A welding table stands on four screw feet, and this part is the sole of one. Over a year that makes 1,200.

- A vertical spindle, 24 mm across, stands on its centre and ends in a spigot 18 mm across and 6 mm long. The two turn as one.
- The floor is concrete and falls up to 1 in 50, while the spindle stays upright. The foot must still stand and turn close to its axis.
- Load: 5.8 kN.
- The user turns the foot by hand with a simple tool, from the side. The leg above is 80 mm square, and its lower end is 42 mm above this part.
- Some customers fix the table to the floor with M10 anchors.
- The table's edge is 95 mm from the axis, and nothing may project beyond it.

A flat sole on a sloping floor would stand on its rim, far off axis. So the disc, 115 mm across, touches the floor only with a 40 mm land. Outside that, the sole rises 1 mm to the rim. This is 1 in 37.5, steeper than the floor, so the rim clears by 0.25 mm. On a level floor the land presses with 5,800 / 979 = 5.9 N/mm².

The disc is 11 mm thick at the land. The spigot enters an 18.8 mm hole and stops 5 mm short of the sole, which leaves room for a plug weld sunk into the sole.

Three 12 mm holes on a 95 mm circle take the M10 anchors, and a pin spanner for turning. They lie partly under the leg, so the floor has to be drilled with the table moved aside.

It is laser cut from 12 mm S355, its sole is turned, and the anchor holes are drilled in a jig, as only 4 mm is left to the rim.

The part in build123d (millimetres):

```python
"""Foot disc."""

from build123d import *

PLATE = 10
PLAY = 0.4  # all round the spigot
SPIGOT_D = 18
DISC_D = 115
SOLE_D = 40  # the disc stands and turns on this land, also on a floor that slopes 1.5 degrees
SOLE_RISE = 1  # from the land to the rim
DISC_T = PLATE + SOLE_RISE
ANCHORS = 3
ANCHOR_D = 12  # for M10 floor anchors
ANCHOR_CIRCLE = 95

with BuildPart() as disc:
    with BuildSketch():
        Circle(DISC_D / 2)
    extrude(amount=DISC_T)
    with BuildSketch(Plane.XZ):
        Polygon((SOLE_D / 2, 0), (DISC_D / 2, 0), (DISC_D / 2, SOLE_RISE), align=None)
    revolve(axis=Axis.Z, mode=Mode.SUBTRACT)
    Hole(SPIGOT_D / 2 + PLAY)
    with PolarLocations(ANCHOR_CIRCLE / 2, ANCHORS):
        Hole(ANCHOR_D / 2)

result = disc.part
```
